Walls and ladders must not catch the hose joint of a pool cleaner, so a free-turning guard is needed round it. It runs on a fixed ABS collar that leans at 45°. From the top of the collar's 69 mm flange, 310 mm above the floor, the collar is 54 mm across; a 56 mm bead begins at 5 mm and is 1.4 mm high, and a 56.2 mm journal runs from 17 to 29 mm. The hose joint ends 57 mm up. The guard may rise to 520 mm above the floor and must stay well clear of the floor itself. It bumps walls at about 3 m/min, must not be levered off by them, and comes off by hand. Output is 60,000 a year, for sun and chlorinated water.

A large, light wheel rolls off what it touches. At 370 mm across, friction at its rim has 6.6 times the lever of friction at the hub. Leaning at 45°, it tops out at 458 mm and clears the floor by 195 mm.

The hub must resist tilting. Six fingers hook 0.7 mm under the bead, and the bore above runs on bead and journal together, a support 24 mm long instead of the bead's 1.4 mm. The hooks are square, so a pull along the axis doesn't open them; spread by hand, they let go. As flat beams they strain about 2% when snapped on, which HDPE takes.

Five swept spokes, 8.4 by 4.6 mm, join hub and rim, tied half way by an inner ring.

It is injection moulded in two plates, parted at the rings. The bore is wider above the hooks than at them, so straight pulls from both ends form the ledges.

CAD program (CadQuery, mm):

```python
"""Deflector wheel. The origin is on the collar's axis, 23 mm above the top of the collar's flange, and z runs up that axis.

Names in _AT are distances along the same axis. NECK_FLANGE_AT is the collar's lower end, 18 mm below the top of its flange; BEAD_Z counts from there.
"""

import math
import cadquery as cq

DRAFT = 1
NECK_FLANGE_AT = 371
COLLAR_D = 54
BEAD_D, BEAD_Z = 56, 23
WHEEL_AT = 412
SPOKES = 5
OUTER_RING, INNER_RING = (181, 8, 6.4), (102.5, 7, 5.6)  # radius, width, thickness
SPOKE = [(29.8, 4.5), (70, 2.6), (102.5, 0), (127, -4.5), (150, -11.5), (167, -19), (180, -30)]  # radius, angle
SPOKE_W, SPOKE_T, GUSSET_T = 8.4, 4.6, 3
GUSSET_THROAT = [(160, 14.8), (166, 16), (171, 16.4), (175.5, 15.8), (178.5, 13.5)]  # radius, angle
GUSSET_BLEND = [(157, 15.5), (171, 29), (178.5, 48)]
HUB_D, HUB_Z = 62.4, (-23.1, 9)  # the fingers' tips rest on the collar's flange
HUB_PLAY, HUB_LIFT = 0.3, 0.6  # round the collar, and along it until the hooks meet the bead
HUB_FLANGE_D, HUB_FLANGE_T = 81, 3
SLOTS, SLOT_W, SLOT_TOP, SLOT_TURN = 6, 10.5, -7, 8


def polar(radius, angle):
    return radius * math.cos(math.radians(angle)), radius * math.sin(math.radians(angle))


def hub_bore():
    """From the fingers' tips up: a lead-in, the hook that runs under the collar's bead, its square ledge, and the bore that runs on bead and journal."""
    hook, bore = COLLAR_D / 2 + HUB_PLAY, BEAD_D / 2 + HUB_PLAY
    ledge = NECK_FLANGE_AT + BEAD_Z - WHEEL_AT - HUB_LIFT
    return [(hook + 1.2, HUB_Z[0]), (hook, HUB_Z[0] + 2.5), (hook, ledge), (bore, ledge), (bore + 0.35, HUB_Z[1])]


def wheel_spoke():
    """A swept spoke, with the web that blends it into the outer ring."""
    ring = OUTER_RING[0]
    way = cq.Edge.makeSpline([cq.Vector(*polar(r, -a)) for r, a in SPOKE])
    start, along = way.startPoint(), way.tangentAt(0)
    spoke = (
        cq.Workplane(cq.Plane(start, along.cross(cq.Vector(0, 0, 1)), along))
        .ellipse(SPOKE_W / 2, SPOKE_T / 2)
        .sweep(way)
    )

    throat = [polar(r, a) for r, a in GUSSET_THROAT]
    blend = [polar(r, a) for r, a in GUSSET_BLEND]
    first, last = GUSSET_THROAT[-1][1], GUSSET_BLEND[-1][1]
    gusset = (
        cq.Workplane("XY")
        .spline(throat)
        .lineTo(*polar(ring + 1, first))
        .threePointArc(polar(ring + 1, (first + last) / 2), polar(ring + 1, last))
        .lineTo(*blend[2])
        .threePointArc(blend[1], blend[0])
        .close()
        .extrude(GUSSET_T / 2, both=True)
    )
    return spoke.union(gusset)


hub, flange, half = HUB_D / 2, HUB_FLANGE_D / 2, HUB_FLANGE_T / 2
wheel = (
    cq.Workplane("XZ")
    .polyline([(hub - 0.4, HUB_Z[0]), (hub, -half), (flange, -half), (flange, half), (hub, half), (hub - 0.2, HUB_Z[1]), *reversed(hub_bore())])
    .close()
    .revolve(360, (0, 0, 0), (0, 1, 0))
)
slots = (
    cq.Workplane("XY", origin=(0, 0, SLOT_TOP))
    .polarArray(hub - 2, SLOT_TURN, 360, SLOTS)
    .rect(10, SLOT_W)
    .extrude(HUB_Z[0], taper=-DRAFT)
)
wheel = wheel.cut(slots)

for radius, width, thickness in (OUTER_RING, INNER_RING):
    ring = (
        cq.Workplane("XZ")
        .pushPoints([(radius, 0)])
        .slot2D(width, thickness)
        .revolve(360, (0, 0, 0), (0, 1, 0))
    )
    wheel = wheel.union(ring)

spoke = wheel_spoke()
for i in range(SPOKES):
    wheel = wheel.union(spoke.rotate((0, 0, 0), (0, 0, 1), i * 360 / SPOKES))

result = wheel
```
